Joins a mower's plastic cutting disc to the shaft of its motor. z = 0 is the face against the disc, z points up to the motor, sizes in mm.
- Motor shaft: Ø8 with a flat 3 from its axis, reaching down to z −2.5, with an M4 thread in its end.
- Disc: 2.5 thick, central hole 14.2, four M4 screws from below at (±11.5, ±11.5). Owners take it off for cleaning while the hub stays put.
- Above: fixed screw heads down to z 14.8, between radius 18 and 26; a flat floor at z 17.
- 2,700 rpm, 0.4 N m at peak. If one blade is lost, 19 N of imbalance turns with the disc.
- Wet grass all round. 20,000 a year.

The disc comes off often, so its four screws need metal threads, and the hub must run true at 2,700 rpm. A380 is die-cast close to shape with a cored bore. The bore is then reamed and all threads are tapped in one jig.

A flange of Ø44 × 6 backs the disc and gives the M4 screws 5.5 mm of engaged thread. A spigot of Ø14 centres the disc with 0.1 mm all round and ends flush with its underside.

The boss is about Ø20 and 16 mm tall, which passes inside the fixed screw heads and stays 1 mm below the floor. Its length steadies the hub on the shaft against the imbalance.

An M4 set screw at z 11 bears on the shaft's flat. At peak the shaft's surface carries only 0.4 / 0.004 = 100 N. A washer under a screw in the shaft's end can hold the hub axially.

The part in build123d (millimetres):

```python
"""Disc hub."""

from build123d import *

THIN = 2.5
MOTOR_SHAFT = 8
HUB_SPIGOT = 14
HUB_T = 6
HUB_L = 16
HUB_SET_Z = 11
HUB_SCREWS = [(side * 11.5, end * 11.5) for side in (1, -1) for end in (1, -1)]


def circles(spots, d):
    with BuildSketch() as sketch:
        with Locations(*spots):
            Circle(d / 2)
    return sketch.sketch


def outline(corners):
    """A polygon of (u, v) or (u, v, radius)."""
    with BuildSketch() as sketch:
        make_face(Wire.make_polygon([c[:2] for c in corners]).edges())
        for c in corners:
            if c[2:] and c[2]:
                fillet(sketch.vertices().sort_by_distance(c[:2])[0], c[2])
    face = sketch.face()
    return face if face.normal_at().Z > 0 else -face


def prism(sketch, z0, z1, draft=0, plane=Plane.XY):
    """The sketch stands at z0 and runs to z1, narrowing by the draft."""
    solids = []
    for face in sketch.faces():
        face = face if face.normal_at().Z > 0 else -face
        solid = Solid.extrude_taper(face, (0, 0, abs(z1 - z0)), draft) if draft else Solid.extrude(face, (0, 0, abs(z1 - z0)))
        solids.append((solid if z1 > z0 else solid.mirror(Plane.XY)).moved(plane.location * Pos(0, 0, z0)))
    return solids[0] if len(solids) == 1 else Compound(solids)


def pad(sketch, z0, z1, draft=0, plane=Plane.XY, edge=0, mode=Mode.ADD):
    """Extrudes with draft; edge rounds the far end."""
    solid = prism(sketch, z0, z1, draft, plane)
    if edge:
        ends = [s.faces().sort_by(Axis(plane.origin, plane.z_dir))[-1 if z1 > z0 else 0] for s in solid.solids()]
        solid = Compound([s.fillet(edge, end.edges()) for s, end in zip(solid.solids(), ends)])
    add(solid.solids(), mode=mode)


def pocket(sketch, z0, z1, draft=0, plane=Plane.XY, edge=0):
    pad(sketch, z0, z1, draft, plane, edge, Mode.SUBTRACT)


def spun(profile):
    """A profile of (r, z) or (r, z, radius) revolved about Z."""
    return Solid.revolve(Plane.XZ * outline(profile), 360, Axis.Z)


def hub_body():
    """z = 0 is the face that the disc bears on."""
    return spun([(0, -THIN), (HUB_SPIGOT / 2 - 0.1, -THIN), (HUB_SPIGOT / 2, 0), (22, 0), (21.7, HUB_T, 1), (10.3, HUB_T, 1), (9.9, HUB_L, 1), (0, HUB_L)])


bore = MOTOR_SHAFT / 2
with BuildPart() as hub:
    add(hub_body())
    add(spun([(0, -THIN), (bore, -THIN), (bore, HUB_L - 0.4), (bore + 0.4, HUB_L), (0, HUB_L)]), mode=Mode.SUBTRACT)
    pocket(circles(HUB_SCREWS, 4), 0, HUB_T)  # M4
    pocket(circles([(0, HUB_SET_Z)], 4), 0, 12, plane=Plane.YZ)  # M4 set screw

result = hub.part
```
